A cable chain rolls in a level sheet tray behind a moving aluminium beam. The tray needs feet on the beam's sloping upper face.

Datum: the middle of the tray's underside; distances run rearward and down.

- The face falls 30° toward the rear. It passes 61 mm below the datum at 16 mm forward, and 107 mm below at 64 mm rearward.
- A groove in the face ends 8 mm ahead of that first point and must stay free.
- The tray is 90 mm wide and held by two M4 screws, 28 mm to each side of the datum.
- Each foot carries up to 80 N of tray, chain and cables, with jolts as the chain runs at 500 mm/s.
- The beam is welded and painted as one.
- 60 a year.

With 80 N to carry, the shape matters more than the strength: a level top over a 30° slope. A flat plate standing across the beam does this with one cut outline.

- **Material and process:** 10 mm 6061 plate, laser-cut, so it can be welded to the aluminium beam and painted with it.
- **Foot line:** 92 mm along the slope, starting 8 mm behind the groove.
- **Top:** 90 mm, the tray's full width. It overhangs the foot line at the front, where the edge is 22 mm deep and then runs back to the slope, so the groove stays open.
- **Threads:** two M4, 10 mm deep, go straight down into the plate's edge. The 10 mm thickness leaves 3 mm of metal on each side of them.

The part in CadQuery (millimetres):

```python
"""Tray foot."""

import math
import cadquery as cq

BOTH = (-1, 1)
PITCH = {2: 0.4, 3: 0.5, 4: 0.7, 5: 0.8, 6: 1, 8: 1.25, 10: 1.5, 12: 1.75, 24: 3}
CORE = {3: 2.5, 4: 3.3, 5: 4.2, 6: 5, 8: 6.8, 10: 8.5, 12: 10.2, 24: 21}
DRILL_POINT = 118
TRACK_T = 3
BED_T = 3
TRACK_RISE = BED_T + TRACK_T
CROSS_HALF = 296
GROOVE_W = 80
CROSS_INRADIUS = CROSS_HALF * math.tan(math.radians(30))
CROSS_Y = TRACK_RISE + CROSS_INRADIUS
RIB_T = 10
Y_CHAIN_Y = 320
Y_TRAY_Z = 185
Y_TRAY_W = 90
Y_TRAY_SCREW = 28


def tan(degrees):
    return math.tan(math.radians(degrees))


def tap(d, depth):
    """Blind thread down from the origin, drilled three pitches deeper."""
    core = CORE[d] / 2
    drilled = depth + 3 * PITCH[d]
    return (
        cq.Workplane("XZ")
        .polyline([
            (0, 0),
            (d / 2, 0),
            (d / 2, -depth),
            (core, -depth),
            (core, -drilled),
            (0, -drilled - core / tan(DRILL_POINT / 2)),
        ])
        .close()
        .revolve(360, (0, 0), (0, 1))
    )


# The upper slope of the cross beam on the bridge, z outward and x along it
SLOPE_Y, SLOPE_Z = math.sin(math.radians(30)), math.cos(math.radians(30))
upper_slope = cq.Plane(
    origin=(0, CROSS_Y + CROSS_INRADIUS * SLOPE_Y, CROSS_INRADIUS * SLOPE_Z),
    xDir=(1, 0, 0),
    normal=(0, SLOPE_Y, SLOPE_Z),
)

# Stands on the upper slope behind its groove
near, far = [
    upper_slope.toWorldCoords((0, v, 0)).toTuple()[1:]
    for v in (GROOVE_W / 2 + 8, GROOVE_W / 2 + 100)
]
corners = [
    near,
    far,
    (Y_CHAIN_Y + Y_TRAY_W / 2, Y_TRAY_Z),
    (Y_CHAIN_Y - Y_TRAY_W / 2, Y_TRAY_Z),
    (Y_CHAIN_Y - Y_TRAY_W / 2, Y_TRAY_Z - 22),
]
foot = (
    cq.Workplane("YZ")
    .polyline([(y - Y_CHAIN_Y, z - Y_TRAY_Z) for y, z in corners])
    .close()
    .extrude(RIB_T / 2, both=True)
)
for s in BOTH:
    foot = foot.cut(tap(4, 10).translate((0, s * Y_TRAY_SCREW, 0)))

result = foot
```
